A drive wheel sits in a carrier that swings up to 5 degrees about a level axis, 26 mm above a workshop floor; this part is that axis. Measured from its middle, two upright plates, 8 mm thick, have their inner faces at 47 mm on each side and a 12.2 mm hole on the axis. The carrier runs on two lined bushes of 16 mm bore, which lie from 25 to 40 mm on each side. Press force and wheel pull add up to about 1.1 kN across the axis. The plates pass through a slot that ends 57 mm from the middle. Once the plates are bolted up, nobody can reach the ends. Forty are needed a year.

Since the ends can't be reached later, the shaft has to hold itself. I turn it with a 15.98 mm body for the bushes and a 12 mm journal at each end for the plate holes. The shoulders stand 46.7 mm from the middle, 0.3 mm short of each plate, so the plates trap the shaft without pinching it. The journals end flush with the plates' outer faces at 55 mm, clear of the slot.

Each bush passes on 0.55 kN, 18.5 mm from the middle of its plate. That bends the body with 10 N m, or 25 MPa, and the journal at its shoulder with about 14 MPa. C45 bar is ample without hardening, as the lined bushes run at a slow, small swing. The shaft is zinc-plated against rust. Chamfers of 1 mm on the ends lead it into the plates.

CAD program (FreeCAD, mm):

```python
"""Swing shaft."""

import FreeCAD as App
import Part
from FreeCAD import Vector

DRIVE_HALF = 47
DRIVE_PLATE_T = 8
SWING_SHAFT_D = 16
SWING_END_D = 12


def half_section(*corners):
    """The half section of a turned piece through the corners (diameter, z)."""
    points = [Vector(d / 2, 0, z) for d, z in corners]
    return Part.Face(Part.makePolygon(points + points[:1]))


d, shoulder, end = SWING_SHAFT_D - 0.02, DRIVE_HALF - 0.3, DRIVE_HALF + DRIVE_PLATE_T
half = [
    (d, shoulder - 0.5),  # 0.5 chamfer
    (d - 2 * 0.5, shoulder),
    (SWING_END_D, shoulder),
    (SWING_END_D, end - 1),  # 1 chamfer
    (SWING_END_D - 2 * 1, end),
    (0, end),
]
# its shoulders keep it between the drive plates
section = half_section(*[(size, -z) for size, z in half[::-1]], *half)
result = section.revolve(Vector(0, 0, 0), Vector(0, 0, 1), 360)
Part.show(result)
```
